Each finger of a robot gripper is carried by a driven crank and by this link, which together keep the jaw parallel as it opens.

- The link joins a fixed pivot on the gripper's plate to a pivot on the finger, 30 mm apart, the same as the crank's.
- Both pivots are brass journals of 4.44 mm diameter and 3.25 mm length between shoulders. The link must turn freely on them.
- A crank on one side and the other finger's link on the other lie in the same plane. Stay within 4.5 mm of the line through the pivots.
- Load: with the servo stalled and the jaws nearly shut, the link is pulled with 80 N.
- It swings about 60°, by hand-speed moves, indoors and without lubrication.
- Needed: 800 a year.

A pull of 80 N between two pins needs little metal, so the pins and the room beside them decide the shape. The link is a flat bar of 3 mm 5052-H32, which leaves 0.25 mm end play on the 3.25 mm journals.

The eyes are 8.5 mm across. That keeps them 4.25 mm from the centreline, inside the 4.5 mm allowed, and leaves 2 mm of wall round each hole. The bar between them is 4 mm wide. Both the bar and the two walls of an eye have a section of 12 mm², so the stress is 80 / 12 = 7 MPa.

The jaw stays parallel only if the link's centres match the crank's. The laser therefore cuts the holes undersize, and a reamer brings them to 4.5 mm, for 0.06 mm of play. Radii of 2 mm blend the bar into the eyes. With no top or bottom, one part serves both fingers.

The part in FreeCAD (millimetres):

```python
"""Guide link."""

import math

import FreeCAD as App
import Part
from FreeCAD import Vector

CLAW_T = 3
CRANK_L = 30
EYE_D = 8.5
LINK_W = 4
PIVOT_D = 4.5
FILLET_R = 2

eye_r = EYE_D / 2
half_w = LINK_W / 2

# Fillet between the eye at the origin and the upper side of the link
cy = half_w + FILLET_R
cx = math.sqrt((eye_r + FILLET_R) ** 2 - cy ** 2)
center = Vector(cx, cy, 0)
on_side = Vector(cx, half_w, 0)
on_eye = center * (eye_r / (eye_r + FILLET_R))
middle = center + ((on_side - center) + (on_eye - center)).normalize() * FILLET_R


def lower(v):
    return Vector(v.x, -v.y, 0)


def far(v):
    return Vector(CRANK_L - v.x, v.y, 0)


edges = [
    Part.LineSegment(lower(on_side), far(lower(on_side))),
    Part.Arc(far(lower(on_side)), far(lower(middle)), far(lower(on_eye))),
    Part.Arc(far(lower(on_eye)), Vector(CRANK_L + eye_r, 0, 0), far(on_eye)),
    Part.Arc(far(on_eye), far(middle), far(on_side)),
    Part.LineSegment(far(on_side), on_side),
    Part.Arc(on_side, middle, on_eye),
    Part.Arc(on_eye, Vector(-eye_r, 0, 0), lower(on_eye)),
    Part.Arc(lower(on_eye), lower(middle), lower(on_side)),
]
profile = Part.Face(Part.Wire([e.toShape() for e in edges]))
p = profile.extrude(Vector(0, 0, CLAW_T))

for x in (0, CRANK_L):
    p = p.cut(Part.makeCylinder(PIVOT_D / 2, CLAW_T + 2, Vector(x, 0, -1)))

result = p
Part.show(result)
```
